- Grips one round instrument and fixes it to a flat steel rail or the leg of a post, 12.7 mm thick.
- Instrument: titanium case, 76 mm diameter, 150 to 290 mm long, up to 2.7 kg. It must slide along its axis for adjustment and then stay put.
- Rail: zinc-coated steel with two 9 mm holes, 104 mm apart, for M8 screws. The instrument's axis runs parallel to the rail's face, midway between the holes.
- Neighbouring clamps stand 250 mm apart.
- Load: the instrument's weight, doubled for hoisting, plus knocks.
- Immersed in sea water, where titanium touching zinc-coated steel would eat the zinc.
- Ten a year.

Titanium and zinc must not touch in sea water, so the clamp itself is the insulator. Acetal takes up hardly any water, doesn't scratch the case and mills cleanly. Ten pieces don't pay for a mould.

It is one block, 130 × 92 × 38.1 mm, with a 76 mm bore. A 2 mm slit runs from the bore out through one side. Both M8 screws pass right through the rail and the 92 mm depth; the one on the slit side crosses the slit and draws it shut. The same two screws therefore mount the clamp and grip the case. Closing the slit takes up about 0.6 mm of diameter, more than the case's tolerance.

Doubled weight is only 53 N, so friction holds it easily. The bore leaves 8 mm of plastic in front and behind, thin enough to flex as the slit closes, and 9.5 mm beside each screw hole. Large washers belong under the nuts, since acetal creeps.

The model, in OpenSCAD:

```openscad
// Instrument clamp.

$fn = 96;

CLEAR_8 = 9;
CLAMP = [130, 92, 38.1];
CLAMP_BOLTS = 104;
CLAMP_SLIT = 2;
INSTRUMENT_D = 76;
BOTH = [-1, 1];

corner_r = 4;
eps = 0.1;

wide = CLAMP[0];
deep = CLAMP[1];
high = CLAMP[2];

module rounded_rectangle(x, y, r) {
    offset(r = r)
        square([x - 2 * r, y - 2 * r], center = true);
}

module profile() {
    difference() {
        rounded_rectangle(wide, deep, corner_r);
        circle(d = INSTRUMENT_D, $fn = 192);
        translate([0, -CLAMP_SLIT / 2])
            square([wide, CLAMP_SLIT]);
    }
}

difference() {
    linear_extrude(height = high, center = true)
        profile();
    for (s = BOTH)
        translate([s * CLAMP_BOLTS / 2, 0, 0])
            rotate([90, 0, 0])
                cylinder(d = CLEAR_8, h = deep + 2 * eps, center = true);
}
```
